We need a bracket under a crawler's tail plate that does two jobs: it holds the roll pin of the rear bogie and anchors the foot of a linear actuator.

Datum: the plate's underside, above the roll pin's middle; x aft, z up. The 16 mm roll pin runs along x at z -28, with 22 mm washers on its ends, beyond x ±45. On it rolls a block, 39.6 mm long with its bush flanges, whose top is 15 mm above the pin; it swings 3 degrees each way. The actuator's eye is at x -86, z -19. It is 14 mm wide, has a 10 mm radius and takes a 10 mm cross pin with an M8 nose. The actuator rises 17 degrees toward the front and pushes or pulls with up to 5.4 kN. The roll pin brings about 2 kN upward.

The plate has 6.6 mm holes at x ±32.5, y ±12, and a 6 mm reamed hole and a slot at x ±32.5, y 0. It is washed with gritty water. Yearly need: 60.

One block does both jobs, so the actuator's push goes straight into the plate. Two cheeks, 25 mm long, stand 40 mm apart, which leaves the rolling block 0.4 mm of end play. Both are reamed in line for the pin. The bridge above is 10 mm thick and 3 mm clear of the block when level.

A nose reaches forward to the eye and is slotted 14.4 mm for it. Its arm is 15 mm deep; much deeper and it would meet the washer, which is 2 mm below. At the slot's end, 5.4 kN bends the arm with 80 N m over 23.2 x 15 mm: with the direct push, about 107 MPa. 6061-T6 takes that.

The nose's left cheek and the first 3.5 mm of its right one are bored for the pin's shank, and the rest is tapped M8. Two dowels place the fork and four M6 screws hold it. It is profiled on its side in the mill, then drilled from above. A cutter can't leave the profile's four inside corners sharp, two under the arm and two under the bridge, so all four have a radius of 2 mm. A 4 mm cutter finishes them from both sides, 19 mm deep; a larger radius at the front cheek would meet the washer. The slot's end is square, so a disc cutter cuts it from the front.

CAD program (CadQuery, mm):

```python
"""Bogie fork. Two cheeks for the bogie's pin, and a nose for the actuator's foot. The brief's datum lies at x = 294, y = 0, z = 160 here."""

import cadquery as cq

PITCH = {3: 0.5, 4: 0.7, 5: 0.8, 6: 1, 8: 1.25, 10: 1.5, 12: 1.75}
PLATE, LEAD_IN, DOWEL_D, DOWEL_L = 10, 0.5, 6, 16
TAIL_Z = 160
POST_IN = 20
POST_OUT = 45
POST_SCREW_Y = (POST_IN + POST_OUT) / 2
PIVOT_D = 16
LIFT_FOOT = (208, 141)
LIFT_PIN_D = 10
LIFT_PIN_THREAD = 8
CLEVIS_GAP = 14.4
NOSE_R = 11
NOSE_UNDER = 145
INSIDE_R = 2  # of the profile's inside corners, for a 4 mm cutter; a larger one would meet the pin's washer
ROCKER_X = 294
BOGIE_Z = 132
BOGIE_FORK_LOW = 118
BOGIE_SCREW_Y = 12
NECK_W = 37.6

CLEVIS_IN, CLEVIS_OUT = CLEVIS_GAP / 2, NECK_W / 2
LIFT_PIN_SEAT = CLEVIS_IN + 3.5  # its shank bears in both cheeks, and the thread only keeps it there

(x, z), front, rear, bridge = LIFT_FOOT, ROCKER_X - POST_OUT, ROCKER_X + POST_OUT, TAIL_Z - PLATE

fork = (
    cq.Workplane("XZ")
    .moveTo(x - NOSE_R, z)
    .threePointArc((x, z - NOSE_R), (x + NOSE_R, z))
    .lineTo(x + NOSE_R, NOSE_UNDER)
    .lineTo(front, NOSE_UNDER)
    .lineTo(front, BOGIE_FORK_LOW)
    .lineTo(ROCKER_X - POST_IN, BOGIE_FORK_LOW)
    .lineTo(ROCKER_X - POST_IN, bridge)
    .lineTo(ROCKER_X + POST_IN, bridge)
    .lineTo(ROCKER_X + POST_IN, BOGIE_FORK_LOW)
    .lineTo(rear, BOGIE_FORK_LOW)
    .lineTo(rear, TAIL_Z)
    .lineTo(x, TAIL_Z)
    .lineTo(x - NOSE_R, z + 6)
    .close()
    .extrude(CLEVIS_OUT, both=True)
    .edges("|Y")
    .filter(lambda e: round(e.Center().z, 3) in (NOSE_UNDER, bridge))
    .fillet(INSIDE_R)
)

gap = cq.Workplane("XY", origin=(x - NOSE_R, -CLEVIS_IN, z - NOSE_R)).box(
    2 * NOSE_R + 2, CLEVIS_GAP, TAIL_Z - z + NOSE_R, centered=False
)
fork = fork.cut(gap)

# The holes for a lift pin: bored from the left into both cheeks, and tapped in the right one.
fork = (
    fork.copyWorkplane(cq.Workplane("XZ", origin=(x, -CLEVIS_OUT, z)))
    .cskHole(LIFT_PIN_D, LIFT_PIN_D + 2 * LEAD_IN, 90, CLEVIS_OUT + LIFT_PIN_SEAT)
    .copyWorkplane(cq.Workplane("ZX", origin=(x, CLEVIS_OUT, z)))
    .hole(LIFT_PIN_THREAD, CLEVIS_OUT)
)

# The bogie's pin, with a chamfer at the mouth of its hole.
fork = fork.copyWorkplane(cq.Workplane("YZ", origin=(rear, 0, BOGIE_Z))).cskHole(
    PIVOT_D, PIVOT_D + 2 * LEAD_IN, 90, 2 * POST_OUT
)

top = cq.Workplane("XY", origin=(ROCKER_X, 0, TAIL_Z))

# Blind threads, with the core hole three pitches deeper.
fork = (
    fork.copyWorkplane(top)
    .rarray(2 * POST_SCREW_Y, 2 * BOGIE_SCREW_Y, 2, 2)
    .cboreHole(6 - PITCH[6], 6, 15, 15 + 3 * PITCH[6])
)

# Blind and reamed, for half a dowel; the drill goes a little deeper.
fork = (
    fork.copyWorkplane(top)
    .pushPoints([(-POST_SCREW_Y, 0), (POST_SCREW_Y, 0)])
    .cboreHole(DOWEL_D - 0.3, DOWEL_D, DOWEL_L / 2 + 1, DOWEL_L / 2 + 2.5)
)

result = fork
```
